This piece ends a robot's forearm tube and plugs into the first wrist joint. Take the wrist socket's mouth as zero.

The socket is 64 in bore and 11 deep, and its wall is 71.5 across outside. Six M3 screws come in radially, 5.5 inside the mouth and 60° apart. A hole in the socket's floor takes a 3 mm dowel at radius 29, midway between two screws. On the other side the tube starts 14 from the mouth. It is 76.2 outside and bored to 70.6 for 27 mm, and four M4 screws pass its wall 9 from the end, at 45° to the dowel. It will be bonded as well.

The joint bends the forearm with up to 35 N m and twists it with 28 N m. Three thin leads pass through. The wrist's casing is 74 across and the step to the tube stays in view. 200 a year.

Everything here is round about one axis, so I turn it from hollow 6061 bar, mill the dowel's hole and drill the radial threads in a jig.

The plug is 63.96 across, 0.04 under its socket. Its 6 mm wall has room for two diameters of M3 thread and still holds the reamed dowel hole. Twisting with 28 N m puts 28 / 0.032 / 6 = 146 N on each screw, even without the dowel.

The spigot is 70.45 across and 26 long, which leaves 0.15 on the diameter for epoxy. Over that area the twist shears the bond by only 0.14 MPa; the four M4 screws lock it. The bore of 52 opens to 58 toward the tube and leaves the leads ample room.

Outside, a cone runs from 74 to 76.2, so no step shows. One weakness: the plug is exactly as long as the socket is deep, so end face and shoulder may both touch. The length needs a tolerance that decides which one seats.

The model, in build123d:

```python
"""Forearm flange."""

import math
from collections import namedtuple
from itertools import count
from types import SimpleNamespace
from build123d import *

SEAM = 1  # between a housing and the link that it turns
PILOT = 0.04
NIP = 0.5
LEAD = 0.5  # lead-in chamfer
LARGE = SimpleNamespace(
    name="Large", d=110, wall=4, front=-67, rim=61, ring_h=4.5, top=81, cap_edge=3, branch_d=108, branch=67, blend=8,
    cap_m=3, cap_pcd=98, cap_screw=16, cap_lead=0.45, boss_d=11, rear_bore=91,
    # all that follows lies inside
    bolts=8, m=4, case_d=104, case_pcd=97, case_z=-56, case_screw=20, ledge_z=-51, ledge_t=8, ledge_d=104, body_d=89,
    rim_t=6.5, proud=2.5, retainer_d=84, seal=(60, 70, 5), roller=(50, 80, 13), roller_pitch=64.3,
    socket_d=96, socket=14, passage_d=90, band_d=104, band_w=11.5, radial_z=6, radial_screw=10, dowel=4, dowel_r=45,
    flange_rim=6, flange_web=4.5, hub_m=5, hub_pcd=40, hub_screw=25, hub_collar=(58, 3), hub_dowel=5, hub_dowel_pcd=42,
    gear_size=25, spline=(85, 10), spline_bolts=12, spline_pcd=75, spline_screw=25, pitch_d=63.5, cup=21.8, boss=(40, 5), boss_bore=20, boss_pcd=30, boss_screw=16,
    clamp_t=3, tube=(15, 12), v_ring=(23, 5.5), steady=(17, 10), shaft_bore=16, wave_bore=20, press=0.04, wave_hub=2, clear_d=67,
    bearing=(25, 37, 7), bearing_split=29, bearing_lip=33, preload=(31, 36.6, 0.6), flange_d=89,
    motor=(70, 18), end_turn=5, gap_d=51, rotor_bore=40, motor_case_d=85, tie_m=3, tie_pcd=78, tie_screw=50,
    brake=(66, 13), brake_bore=23, brake_flats=21.5, post_m=3, post_pcd=74, post_h=20,
    track_d=52, track_bore=20, out_track_d=34, out_track_bore=14, board_d=84, board_bore=20, lead_hole=7, lead_d=1.8,
    gap_r=46.5, rim_socket=35, hub_socket=17, plug=9, plug_pitch=5, phase_holes=(6, 2.15), rim_pegs=(), hub_pegs=(),
)
SMALL = SimpleNamespace(
    name="Small", d=76, wall=3.5, front=-50, rim=44, ring_h=4.5, top=62, cap_edge=2, branch_d=74, branch=51, blend=6,
    cap_m=2.5, cap_pcd=68, cap_screw=12, cap_lead=0.07, boss_d=8, rear_bore=63,
    # all that follows lies inside
    bolts=6, m=3, case_d=70.5, case_pcd=63.5, case_z=-41.5, case_screw=25, ledge_z=-31, ledge_t=8, ledge_d=77, body_d=57,
    rim_t=5, proud=2, retainer_d=57, seal=(35, 42, 4), roller=(30, 55, 10), roller_pitch=42.1,
    socket_d=64, socket=11, passage_d=59, band_d=71.5, band_w=9.5, radial_z=5.5, radial_screw=8, dowel=3, dowel_r=29,
    flange_rim=6, flange_web=3.5, hub_m=3, hub_pcd=24, hub_screw=20, hub_collar=(37, 2.5), hub_dowel=3, hub_dowel_pcd=24.5,
    gear_size=14, spline=(50, 6), spline_bolts=6, spline_pcd=44, spline_screw=16, pitch_d=35.56, cup=18.5, boss=(23, 3), boss_bore=11, boss_pcd=17, boss_screw=12,
    clamp_t=2, tube=(10, 7.5), v_ring=(16, 4.5), steady=(11, 6), shaft_bore=10.5, wave_bore=13, press=0.03, wave_hub=1.5, clear_d=38,
    bearing=(15, 24, 5), bearing_split=18.1, bearing_lip=21, preload=(19.5, 23.7, 0.3), flange_d=62,
    motor=(50, 8), end_turn=4, gap_d=35, rotor_bore=26, motor_case_d=60, tie_m=2.5, tie_pcd=55.2, tie_screw=35,
    brake=(41, 10), brake_bore=15, brake_flats=14, post_m=2.5, post_pcd=49, post_h=16,
    track_d=34, track_bore=12.7, out_track_d=21, out_track_bore=9, board_d=57, board_bore=12, lead_hole=6, lead_d=1.4,
    gap_r=32.3, rim_socket=23, hub_socket=11, plug=6, plug_pitch=2.5, phase_holes=(4.8, 1.6), rim_pegs=(-1.25, 3.75), hub_pegs=(-1.25, 1.25),
)
BRAKE_FLANGE = 2
READER_H = 2
PRELOAD_H = 1.5
REAR_LIP = 2
GLAND_H = 1.2
for j in (LARGE, SMALL):  # the stack, from the output to the cap
    j.roller_z, j.retainer_z = j.case_z - j.proud, j.case_z - NIP - j.rim_t
    j.seal_z = j.roller_z - 1 - j.seal[2]
    j.hub_z = j.roller_z + j.roller[2]
    j.boss_z = j.hub_z + j.hub_collar[1]
    j.spline_z = j.boss_z + j.cup
    j.spline_top = j.spline_z + j.spline[1]
    j.lip = (j.spline[1] - GLAND_H) / 2
    j.wave_top = j.spline_top + j.wave_hub
    j.bearing_z = j.wave_top + 2
    j.motor_z = j.bearing_z + j.bearing[2]
    j.stack_z = j.motor_z + j.end_turn + 1
    j.stack_top = j.stack_z + j.motor[1]
    j.rear_bearing_z = j.stack_top + j.end_turn + 3
    j.preload_z = j.rear_bearing_z + j.bearing[2]
    j.brake_z = j.preload_z + PRELOAD_H + REAR_LIP
    j.track_seat, j.track_z = j.brake_z + j.brake[1] - 1, j.brake_z + j.brake[1] + 1
    j.board_z = j.brake_z + BRAKE_FLANGE + j.post_h
    j.track_top = j.board_z - READER_H - 0.5
    j.out_z = j.front - SEAM
    j.offset = j.branch - j.out_z  # from this joint's branch axis to the next link's
    j.shaft_top = (j.track_z + j.track_top - 0.5) / 2
    j.out_track_z = j.shaft_top + 0.5
    j.cap_z = j.rim + j.ring_h
FOREARM_TUBE = 76.2
TUBE_SPIGOT, TUBE_SCREWS, TUBE_SCREW_AT = 26, 4, 9
FOREARM_SEAT = 70.6
EPOXY = 0.15
FOREARM_COLLAR = 14
PITCH = {2.5: 0.45, 3: 0.5, 4: 0.7, 5: 0.8, 6: 1, 8: 1.25, 12: 1.75}
TAP_DRILL = {2.5: 2.05, 3: 2.5, 4: 3.3, 5: 4.2, 6: 5, 8: 6.75, 12: 10.2}


def sin(degrees):
    return math.sin(math.radians(degrees))


def cos(degrees):
    return math.cos(math.radians(degrees))


def tan(degrees):
    return math.tan(math.radians(degrees))


Holes = namedtuple("Holes", "mouths d depth kind blind bore sink", defaults=("plain", False, None, None))


def spokes(d, count, z, start=0):
    return [Plane((d / 2 * cos(a), d / 2 * sin(a), z), z_dir=(cos(a), sin(a), 0)) for a in (start + 360 * k / count for k in range(count))]


def spots(points, z, way=1):
    return [Plane((x, y, z), z_dir=(0, 0, way)) for x, y in points]


def drill_size(holes):
    return {"tapped": TAP_DRILL.get(holes.d), "reamed": round(holes.d - 0.2, 1)}.get(holes.kind, holes.d)


def drill_depth(holes):
    """How far the drill's full diameter goes."""
    return holes.depth + holes.blind * {"tapped": 3 * PITCH.get(holes.d, 0), "reamed": 1}.get(holes.kind, 0)


def drill(*patterns):
    """Cuts hole patterns from the part that is being built."""
    for holes in patterns:
        r, pilot, deep = holes.d / 2, drill_size(holes) / 2, drill_depth(holes)
        mouth = [(holes.sink / 2 + 1, 1), (r, r - holes.sink / 2)] if holes.sink else [(r, 0)]
        if holes.bore:
            mouth = [(holes.bore[0] / 2, 0), (holes.bore[0] / 2, -holes.bore[1]), (r, -holes.bore[1])]
        end = [(pilot, -holes.depth), (pilot, -deep)] * (deep > holes.depth) + [(0, -deep - pilot * tan(20))] if holes.blind else [(0, -holes.depth)]
        tool = turned([(0, mouth[0][1]), *mouth, (r, -holes.depth), *end])
        with Locations(*holes.mouths):
            add(tool, mode=Mode.SUBTRACT)


def chamfered(section):
    """The corners (r, z) of a half section; a third number is the corner's chamfer."""
    corners = []
    for before, (r, z, *chamfer_size), after in zip(section[-1:] + section[:-1], section, section[1:] + section[:1]):
        for other in (before, after) if chamfer_size else ():
            share = chamfer_size[0] / math.dist((r, z), other[:2])
            corners.append((r + (other[0] - r) * share, z + (other[1] - z) * share))
        corners += [] if chamfer_size else [(r, z)]
    return corners


def turned(section, *patterns):
    """A half section revolved about z, with its holes."""
    with BuildPart() as part:
        with BuildSketch(Plane.XZ):
            with BuildLine():
                Polyline(chamfered(section), close=True)
            make_face()
        revolve(axis=Axis.Z)
        drill(*patterns)
    return part.part


def radial_circle(j, d, z):
    """The radial screws of a plug-in joint; the dowel stands on +y, between two of them."""
    return spokes(d, j.bolts, z, 90 + 180 / j.bolts)


def plug_holes(j, mouth_z):
    """The holes of the plug that goes into a joint's socket, toward -z; the socket's mouth lies at mouth_z."""
    return (Holes(radial_circle(j, j.socket_d, mouth_z - j.radial_z), j.m, j.flange_rim + 0.5, "tapped"),
            Holes(spots([(0, j.dowel_r)], mouth_z - j.socket, -1), j.dowel, j.dowel + 1, "reamed", True))


def tube_screws(d, z):
    return spokes(d, TUBE_SCREWS, z, 45)


FOREARM_SPIGOT = FOREARM_SEAT - EPOXY


def forearm_flange_drawing():
    j, plug, spigot = SMALL, (SMALL.socket_d - PILOT) / 2, FOREARM_SPIGOT / 2
    bore, end = j.socket_d / 2 - j.flange_rim, FOREARM_COLLAR + TUBE_SPIGOT
    return ([(bore, -j.socket), (plug, -j.socket, LEAD), (plug, 0), (j.branch_d / 2, 0), (FOREARM_TUBE / 2, FOREARM_COLLAR - 3), (FOREARM_TUBE / 2, FOREARM_COLLAR, 0.3), (spigot, FOREARM_COLLAR),
             (spigot, end, 1), (bore + 3, end, 1), (bore + 3, 4), (bore, 4)],
            *plug_holes(j, 0), Holes(tube_screws(2 * spigot + 0.1, FOREARM_COLLAR + TUBE_SCREW_AT), 4, spigot - bore - 2.5, "tapped"))


result = turned(*forearm_flange_drawing())
```
